- Main shaft of a servo motor: 15 N m peak, 3000 rpm, 690 N across and 200 N along at the tip.
- Datum: mounting face, rearward positive.
- Output: 19 h6, plain, stations −55 to −17.
- Lip seal for 24 mm, at −5.7 to 1.3.
- Front bearing 25 × 52 × 15 at 5 to 20, its inner ring 33.6 outside; it takes thrust both ways.
- Rotor pack: bore 28.1, stations 29.5 to 85.5, with an inner key 5.9 wide reaching in to 12.5 mm from the axis. A 2.5 mm ring of the same bore lies at each end. All are bonded, and come on from the rear.
- Rear bearing 20 × 42 × 12 at 97 to 109, pushed forward by a spring.
- End at 115, 18 mm across: an encoder coupling's tongue, 3 mm high, needs a cross slot 5 ± 0.02 wide.
- 30,000 a year.

Two bearings, a seal and a coupling must run on one line, so the shaft is turned from C45 and ground between centres. Only the seal's track is hardened.

The diameters fall both ways from a 31 mm shoulder at station 20. The 24 mm collar lets the front bearing and a circlip pass to the 25 mm journal. The bearing is held between shoulder and circlip, for thrust both ways. Both journals are 0.002 to 0.011 mm over nominal.

The pack's seat is 28.03 mm, which leaves 0.07 mm for the bond. Its 6 mm keyway has a floor 12.3 mm from the axis. The next step is 24 mm across, below that floor, so the keyway runs out to the rear and the key slides straight in.

Bending is 690 × 38 / 673 = 39 MPa at the output's root and 690 × 60 / 1,340 = 31 MPa in the circlip groove, before notch effects. The 9 mm rear centre runs on below the coupling slot.

CAD program (build123d, mm):

```python
"""Shaft."""

import math
from build123d import *

CHAMFER = 0.5
JOURNAL_GRIP = 0.01
FRONT_L = 29
FRONT_BEARING = (25, 33.6, 52, 15)  # 6205: bore, inner ring, outside, width
FRONT_BEARING_AT = 5
SHEET_T = 0.5
STATOR_SHEETS = 114
STACK_L = SHEET_T * STATOR_SHEETS
ROTOR_SHEETS = 112
KEYWAY_W = 6
KEYWAY_R = 12.3
RING_T = 2.5
CORE_L = SHEET_T * ROTOR_SHEETS
CORE_AT = FRONT_L + (STACK_L - CORE_L) / 2
REAR_AT = FRONT_L + STACK_L
REAR_BEARING = (20, 27, 42, 12)  # 6004
REAR_BEARING_START = 11
SHAFT_TIP, SHAFT_D, SHAFT_L, COLLAR_D = -55, 19, 38, 24  # shaft end h6
JOURNAL_AT, SHOULDER_D, CORE_SEAT_D, REAR_SHOULDER_D = 1.8, 31, 28.03, 24
SHAFT_CLIP_GROOVE = 23.9
SHAFT_CLIP_SLOT = 1.3
SHAFT_END, CENTRE_D, REAR_CENTRE_D = 115, 4, 9  # the rear centre runs on below the coupling's slot
COUPLING_D, SLOT_W, SLOT_DEPTH, SLOT_LEAD = 18, 5, 3.3, 0.4  # Oldham coupling


def slope(angle):
    return math.tan(math.radians(angle))


def level(z):
    return Plane.XY.offset(z)


def top_plane(y, z):
    """A plane that faces +y; its own y runs towards -z."""
    return Plane((0, y, z), x_dir=(1, 0, 0), z_dir=(0, 1, 0))


def half_section(points):
    """A closed outline of (radius, z), to be revolved."""
    with BuildSketch(Plane.XZ) as section:
        Polygon(*points, align=None)
    return section.sketch


def coupling_slot():
    """Along x and down from z = 0, with a lead-in on both flanks."""
    side = [(SLOT_W / 2 + SLOT_LEAD, 0), (SLOT_W / 2, -SLOT_LEAD), (SLOT_W / 2, -SLOT_DEPTH)]
    with BuildPart() as slot:
        with BuildSketch(Plane.YZ):
            Polygon(*side, *[(-y, z) for y, z in side[::-1]], align=None)
        extrude(amount=COUPLING_D, both=True)
    return slot.part


FRONT_SEAT_END = FRONT_BEARING_AT + FRONT_BEARING[3]
RING_AT = CORE_AT - RING_T
CORE_SEAT_END = CORE_AT + CORE_L + RING_T + 1
REAR_BEARING_AT = REAR_AT + REAR_BEARING_START
REAR_JOURNAL_END = REAR_BEARING_AT + REAR_BEARING[3] + 1
COLLAR_AT = SHAFT_TIP + SHAFT_L
FRONT_JOURNAL, REAR_JOURNAL = FRONT_BEARING[0] + JOURNAL_GRIP, REAR_BEARING[0] + JOURNAL_GRIP
SHAFT_FRONT = [
    (SHAFT_D / 2 - CHAMFER, SHAFT_TIP), (SHAFT_D / 2, SHAFT_TIP + CHAMFER), (SHAFT_D / 2, COLLAR_AT),
    (COLLAR_D / 2 - 0.6, COLLAR_AT), (COLLAR_D / 2, COLLAR_AT + 1.5), (COLLAR_D / 2, JOURNAL_AT - 1),
    (FRONT_JOURNAL / 2, JOURNAL_AT), (FRONT_JOURNAL / 2, FRONT_SEAT_END),
    (SHOULDER_D / 2 - 0.3, FRONT_SEAT_END), (SHOULDER_D / 2, FRONT_SEAT_END + 0.3), (SHOULDER_D / 2, RING_AT)]
SHAFT_REAR = [
    (COUPLING_D / 2 - CHAMFER, SHAFT_END), (COUPLING_D / 2, SHAFT_END - CHAMFER), (COUPLING_D / 2, REAR_JOURNAL_END + 1),
    (REAR_JOURNAL / 2, REAR_JOURNAL_END), (REAR_JOURNAL / 2, REAR_BEARING_AT),
    (REAR_SHOULDER_D / 2 - 0.3, REAR_BEARING_AT), (REAR_SHOULDER_D / 2, REAR_BEARING_AT - 0.3), (REAR_SHOULDER_D / 2, CORE_SEAT_END),
    (CORE_SEAT_D / 2 - 0.4, CORE_SEAT_END), (CORE_SEAT_D / 2, CORE_SEAT_END - 1), (CORE_SEAT_D / 2, RING_AT), (SHOULDER_D / 2, RING_AT)]
CENTRE_DEPTH, REAR_CENTRE_DEPTH = CENTRE_D / 2 / slope(30), REAR_CENTRE_D / 2 / slope(30)
KEYWAY_START, KEYWAY_FLARE = RING_AT + 2.5, 2

with BuildPart() as shaft:
    revolve(half_section([
        (0, SHAFT_TIP + CENTRE_DEPTH), (CENTRE_D / 2, SHAFT_TIP), *SHAFT_FRONT, *SHAFT_REAR[-2::-1],
        (REAR_CENTRE_D / 2, SHAFT_END), (0, SHAFT_END - REAR_CENTRE_DEPTH)]), Axis.Z)
    with BuildSketch(level(FRONT_BEARING_AT)):
        Circle(SHOULDER_D / 2)
        Circle(SHAFT_CLIP_GROOVE / 2, mode=Mode.SUBTRACT)
    extrude(amount=-SHAFT_CLIP_SLOT, mode=Mode.SUBTRACT)
    with BuildSketch(top_plane(KEYWAY_R, KEYWAY_START)):
        SlotCenterPoint((0, -CORE_L / 2 - KEYWAY_W), (0, 0), KEYWAY_W)
        with Locations((0, KEYWAY_START - CORE_SEAT_END)):
            Trapezoid(KEYWAY_W + 2 * KEYWAY_FLARE * slope(15), KEYWAY_FLARE, 75, align=(Align.CENTER, Align.MIN))  # lead-in for the core's key
    extrude(amount=KEYWAY_W, mode=Mode.SUBTRACT)
    with Locations((0, 0, SHAFT_END)):
        add(coupling_slot(), mode=Mode.SUBTRACT)

result = shaft.part
```
